We need the wheel that brings 0.98 N m, the stall load, into the last pinion of a servo's gear train. It is fixed on that steel pinion. Call the pinion's shoulder height zero: above it, up to 2.5, the pinion's 10 teeth (module 0.5, 25 degrees, shift 0.15) are turned down to 5.4 mm diameter.

The driving pinion has 11 teeth of module 0.4, 25 degrees, shift +0.15, on an axis 9.0 mm away. Both pinions' teeth are cut 0.04 thinner than nominal. On the opposite side the output shaft's hub, 3.25 mm in radius, turns 10.5 mm away. The output wheel turns just below, with its top at -0.3, and a fixed flange sits at 2.6.

Weight counts, and so does play at the horn. Grease, up to 70 °C, 356 rpm. One per servo, 30,000 servos a year.

Two limits set the diameter. The mesh has 45 teeth at 9.0 mm centres, so this wheel has 34, and the hub opposite allows 7.25 mm of radius. With a shift of -0.15 and an addendum of 0.9 modules, the tips reach 7.1 and clear the hub by 0.15.

The pitch force is 0.98/0.0068 = 144 N. The face is 2.4 mm, nearly the full length of the stub. I estimate 450 MPa at the tooth roots at stall, so the alloy is 7075-T6. It is hobbed, then hard anodised for wear. The anodising thickens the teeth by 0.025. They are cut 0.01 thin and the driving pinion's 0.04, so 0.025 of backlash stays in the mesh.

The bore is broached to the shape of the pinion's teeth, 0.05 tight on the tips and 0.03 on the flanks. It must be plugged for the anodising, which would otherwise make the flanks 0.055 tight. It drives through ten teeth, and the press takes out any play between the two pieces.

The part in FreeCAD (millimetres):

```python
"""Third wheel."""

import math

import FreeCAD as App
import Part
from FreeCAD import Vector


class Gear:
    def __init__(self, module, teeth, angle, shift, backlash, addendum=1.0):
        self.module = module
        self.teeth = teeth
        self.angle = angle
        self.shift = shift
        self.backlash = backlash
        self.addendum = addendum


THIRD_WHEEL = Gear(0.4, 34, 25, -0.15, 0.01, 0.9)
THIRD_PINION = Gear(0.5, 10, 25, 0.15, 0.04)


class Stub:
    def __init__(self, d, pilot):
        self.d = d
        self.pilot = pilot


THIRD_STUB = Stub(5.4, 4.1)
STUB_PRESS, FLANK_PRESS, BREAK = 0.05, 0.03, 0.1
THIRD_FACE = 2.4
Z = Vector(0, 0, 1)


def polar(r, angle):
    return Vector(r * math.cos(angle), r * math.sin(angle), 0)


def tip_r(gear):
    return gear.module * (gear.teeth / 2 + gear.addendum + gear.shift)


def root_r(gear):
    return gear.module * (gear.teeth / 2 - 1.25 + gear.shift)


def tooth_gaps(gear, height):
    """The gaps of an involute gear that has a tooth on +x."""
    alpha, pitch_r = math.radians(gear.angle), gear.module * gear.teeth / 2
    base_r, root, outer = pitch_r * math.cos(alpha), root_r(gear), tip_r(gear) + 0.1 * gear.module
    gap = gear.module * (math.pi / 2 - 2 * gear.shift * math.tan(alpha)) + gear.backlash
    involute = lambda a: math.tan(a) - a
    half = lambda r: gap / 2 / pitch_r - involute(alpha) + involute(math.acos(min(base_r / r, 1)))
    start = base_r if base_r > root + 0.4 * gear.module else root
    radii = [start + (outer - start) * (k / 5) ** 1.5 for k in range(6)]
    fillet_r = min(0.35 * gear.module, 0.85 * root * half(root))

    sides, feet = [], []
    for side in (-1, 1):
        edges = []
        curve = Part.BSplineCurve()
        curve.interpolate([polar(r, side * half(r)) for r in radii])
        flank = curve.toShape()
        if start > root:
            edges.append(flank)
            flank = Part.makeLine(polar(root, side * half(root)), polar(start, side * half(start)))

        # Find where the root fillet touches the flank
        low, high = flank.FirstParameter, flank.LastParameter
        for _ in range(50):
            u = (low + high) / 2
            touch, along = flank.valueAt(u), flank.tangentAt(u)
            centre = touch + Vector(along.y, -along.x, 0) * (side * fillet_r)
            if centre.Length < root + fillet_r:
                low = u
            else:
                high = u
        foot = centre * (root / centre.Length)
        middle = centre + (touch + foot - centre * 2).normalize() * fillet_r
        edges.append(flank.Curve.toShape(u, flank.LastParameter))
        edges.append(Part.Arc(touch, middle, foot).toShape())
        sides.append(edges)
        feet.append(foot)

    root_arc = Part.Arc(feet[0], Vector(root, 0, 0), feet[1]).toShape()
    outer_arc = Part.Arc(polar(outer, -half(outer)), Vector(outer, 0, 0), polar(outer, half(outer))).toShape()
    # Each side runs from the outer end down to the root
    outline = Part.Wire(sides[0] + [root_arc] + sides[1][::-1] + [outer_arc])
    one = Part.Face(outline).extrude(Z * height)
    return [one.rotated(Vector(), Z, (k + 0.5) * 360 / gear.teeth) for k in range(gear.teeth)]


def stub_bore(pinion, stub, height):
    """The broached bore that grips a pinion's stub teeth on tips and flanks."""
    grip = Gear(pinion.module, pinion.teeth, pinion.angle, pinion.shift,
                pinion.backlash + FLANK_PRESS, pinion.addendum)
    bore = Part.makeCylinder((stub.d - STUB_PRESS) / 2, height)
    # Turn the seam into a gap, so that no tooth tip is split
    bore = bore.rotated(Vector(), Z, 180 / pinion.teeth)
    for gap in tooth_gaps(grip, height):
        bore = bore.cut(gap)
    return bore.fuse(Part.makeCylinder(stub.pilot / 2, height))


gear = THIRD_WHEEL
face = THIRD_FACE
hub = THIRD_PINION
stub = THIRD_STUB

part = Part.makeCylinder(tip_r(gear), face)
part = part.makeChamfer(BREAK, [e for e in part.Edges if e.BoundBox.ZMin > face / 2])
# Turn the seam into a gap, so that no tooth tip is split
part = part.rotated(Vector(), Z, 180 / gear.teeth)
part = part.cut(tooth_gaps(gear, face))
part = part.cut(stub_bore(hub, stub, face))

result = part
Part.show(result)
```
